- Closes the gap round the end of a cabinet door's edge channel, between the gaskets of two doors. IP54; dust and oil mist outside.
- It lies in a U-shaped recess of a plastic block, open to the front and standing on the sill. The front of the block is the datum.
- The recess is 54 mm wide, 17.8 mm deep and 20 mm high, with 5.5 mm corner radii at the back.
- The steel channel enters from the front each time the door shuts. It is 50 mm wide with 4 mm corner radii, and its back stops 16 mm behind the datum, less up to 0.4 mm of play in the door's lock rods, by which the door gaskets push it out. It ends 5 mm above the sill.
- The squeeze must stay between 25 and 40%, and the seal must not be dragged out as the door opens.
- Two per cabinet, 600 a year.

Between channel and recess there are (54 - 50) / 2 = 2 mm at each side and 17.8 - 16 = 1.8 mm at the back, or up to 2.2 mm with the door's play. One strip has to seal both.

- **Thickness:** 3 mm foam is squeezed 33% at the sides and 40% at the back, where the door's play leaves at least (3 - 2.2) / 3 = 27%. At 2.5 mm the sides would get only 20%; at 4 mm they would get 50%.
- **Corners:** here the part as drawn misses the 25%. The centre of the recess's corner radius lies 0.5 mm further out than that of the channel's, and with the door's play 0.7 mm further back. The gap grows to 5.5 - 4 + √(0.5² + 0.7²) = 2.36 mm, and the squeeze falls to (3 - 2.36) / 3 = 21%. The block's recess must get corner radii of 6 mm, and `RECESS_R` with it: the gap then stays between 1.8 and 2.2 mm all round, and the squeeze between 27 and 40%.
- **Height:** 20 mm fills the recess and overlaps the channel's end by 15 mm.
- **Shape:** a U that follows the recess, with its legs ending flush with the block's front, where the door gaskets take over.
- **Process:** a strip of 20 x 3 mm, about 80 mm long, is cut to length, laid round the two corners and glued in. It has no joint at the corners, and the glue holds it when the channel pulls out.

The part in FreeCAD (millimetres):

```python
"""Centre seal. Lines a centre block, at its free thickness: it carries the seal round the overlap channel, from one door's gasket to the other's.
The block's front, the datum, lies at y = -10, and the sill at z = 0; y runs into the cabinet."""

import FreeCAD as App
import Part
from FreeCAD import Vector

RIM_H = 10
DOOR_FACE = 18
CHANNEL_W = 50
CHANNEL_Z = 24
RECESS_W = CHANNEL_W + 4
RECESS_R = 5.5
LINING_T, LINING_H, LINING_GAP = 3, 20, 1.8  # sponge strip in the recess, and its room behind the channel


def recess(gap, inset=0):
    """Solid round the overlap channel, at a gap behind it; it runs out to the centre block's front."""
    w = RECESS_W - 2 * inset
    h = RIM_H + CHANNEL_Z - DOOR_FACE + gap - inset
    block = Part.makeBox(w, h, LINING_H, Vector(-w / 2, -RIM_H, 0))
    corners = [e for e in block.Edges
               if abs(e.CenterOfMass.z - LINING_H / 2) < 1e-6 and e.CenterOfMass.y > 0]
    return block.makeFillet(RECESS_R - inset, corners)


result = recess(LINING_GAP).cut(recess(LINING_GAP, LINING_T))
Part.show(result)
```
